- Joins a padded backrest to the end of its adjusting slider.
- Datum: the pad's lower end, on its centreline; heights run up the pad.
- Pad: two M8 screws at 70 and 325 mm, entering from behind.
- Slider: 35 mm square tube, welded to the rear face at 239 mm, 8° off square.
- Two 6 mm ribs are welded to the rear face, with their inner faces 24.5 mm either side of the centreline. They run from 55 to 320 mm and stand 28 mm high beside the slider.
- Load: the hips push with 2,700 N at 70 mm.
- The pad is at least 230 mm wide and hides the part from the front.
- Sweat and wet cleaning. The slider assembly gets one common finish after welding.
- 1,500 a year.

The push acts 151.5 mm below the slider's lower edge, so the joint sees 2,700 × 151.5 = 409 Nm. An 8 × 100 mm plate alone would reach 383 MPa, above the 355 MPa yield of S355. With the two ribs the section modulus rises to about 3,860 mm³ and the stress falls to 106 MPa.

I therefore keep 8 mm S355 plate, 100 mm wide. That covers the ribs, whose outer faces are 61 mm apart, and leaves almost 20 mm outside each for welding. The length is 295 mm, which puts 20 mm beyond each screw centre.

The screw holes are 9 mm, on the centreline and clear of the ribs, where a driver reaches them. Corners are rounded at 15.

The plate is laser cut and stays flat; the 8° is in the slider's mitre. It is chromed together with the slider.

The part in OpenSCAD (millimetres):

```openscad
// Back plate.

$fn = 96;

THICK = 8;
M8_HOLE = 9;
BACK_PLATE_W = 100;
BACK_PLATE_ENDS = 20;
PAD_BOLTS = [70, 325];
CORNER_R = 15;

length = PAD_BOLTS[1] - PAD_BOLTS[0] + 2 * BACK_PLATE_ENDS;
middle = (PAD_BOLTS[0] + PAD_BOLTS[1]) / 2;
eps = 0.01;

difference() {
    translate([0, middle, 0])
        linear_extrude(THICK)
            offset(r = CORNER_R)
                square([BACK_PLATE_W - 2 * CORNER_R, length - 2 * CORNER_R], center = true);

    for (v = PAD_BOLTS)
        translate([0, v, -eps])
            cylinder(d = M8_HOLE, h = THICK + 2 * eps);
}
```
